Robot hands are parked upside down on a table, with their wet fingers hanging through openings. What drips must be caught before it reaches the electrical cabinet below.

Datum: the table's front face, the inner face of its left side wall, and the underside of its top sheet.
- The side walls' inner faces are at 0 and 764 mm; the part fits between them.
- The openings lie between 750 and 1,014 mm from the front. The cabinet's back sheet begins at 1,062 mm.
- Fingertips hang 63 mm below the top sheet.
- The table's front opening begins 116 mm below it; the tray should not show there.
- A welded hose nipple, 12 mm outside and 9 mm bore, drains it from below, 710 mm from the left and 980 mm from the front.
- If the drain clogs, it should hold at least 3 litres.
- 150 a year.

I use the table's own side walls as the tray's ends. What remains is a plain channel with two folds, and no corners to close. It is 304, laser-cut and folded, then welded in and passivated with the table. The weld at each end must run unbroken along floor and folds, since any gap would drip into the cabinet. It carries only liquid, so 1.5 mm sheet is enough.

The channel is 764 mm long and runs from 720 to 1,030 mm, so it reaches past the openings by 30 mm in front and 16 mm behind. Its rim lies 74 mm below the top sheet, 11 mm under the fingertips, and its underside at 99 mm, 17 mm above the front opening's edge.

Outside it is 25 mm high. Inside, 764 x 307 x 23.5 mm gives 5.5 litres.

The drain hole is 9 mm, the nipple's bore, so no step holds the flow back. The floor is flat and, as drawn, has no fall, so a film of coolant stays behind. The same channel should be welded in with its right end, by the drain, 8 mm lower. The last 54 mm, past the drain, then lie up to 0.6 mm below it and still keep a little coolant. Its underside there is still 9 mm above the front opening's edge, and it holds 764 x 307 x 19.5 mm, or 4.6 litres.

CAD program (build123d, mm):

```python
"""Drip tray. A channel; the table's side walls close its ends.

x runs right, y back from the table's front face, z up. The left wall's inner face is at x = -400, the top sheet's underside at z = 949.
"""

from build123d import *

X = Vector(1, 0, 0)
Z = Vector(0, 0, 1)
UP = (Align.CENTER, Align.CENTER, Align.MIN)
CUT = Mode.SUBTRACT
WORLD = Location()
SHEET = 3
TABLE_LEFT = -404
TABLE_RIGHT = 368
TRAY = (720, 1030)
TRAY_Z = 850
TRAY_HIGH = 25
TRAY_SHEET = 1.5
DRAIN_AT = (310, 980)
DRAIN = (12, 9, 25)


def rod(d, z0, z1, at=WORLD, mode=Mode.ADD):
    with Locations(at * Pos(0, 0, min(z0, z1))):
        Cylinder(d / 2, abs(z1 - z0), align=UP, mode=mode)


def folded(points, thick, radius):
    """The section of a bent sheet: points run along one face, and the metal lies to their left."""
    points = [Vector(p) for p in points]
    ways = [(b - a).normalized() for a, b in zip(points, points[1:])]
    normals = [Z.cross(w) for w in ways]
    inner = [p + (a + b) * (thick / (1 + a.dot(b))) for p, a, b in zip(points, normals[:1] + normals, normals + normals[-1:])]
    face = Face(Wire.make_polygon(points + inner[::-1]))
    for p, q, a, b in zip(points[1:], inner[1:], ways, ways[1:]):
        left = a.cross(b).Z > 0
        for corner, r in ((p, radius + thick * left), (q, radius + thick * (not left))):
            face = face.fillet_2d(r, [face.vertices().sort_by_distance(corner)[0]])
    return face


x0, x1, (y0, y1), top = TABLE_LEFT + 1 + SHEET, TABLE_RIGHT - 1 - SHEET, TRAY, TRAY_Z + TRAY_HIGH
with BuildPart() as tray:
    extrude(Plane.YZ.offset(x0) * folded([(y0, top), (y0, TRAY_Z), (y1, TRAY_Z), (y1, top)], TRAY_SHEET, 2), x1 - x0, dir=X)
    rod(DRAIN[1], TRAY_Z, top, Pos(DRAIN_AT), CUT)

result = tray.part
```
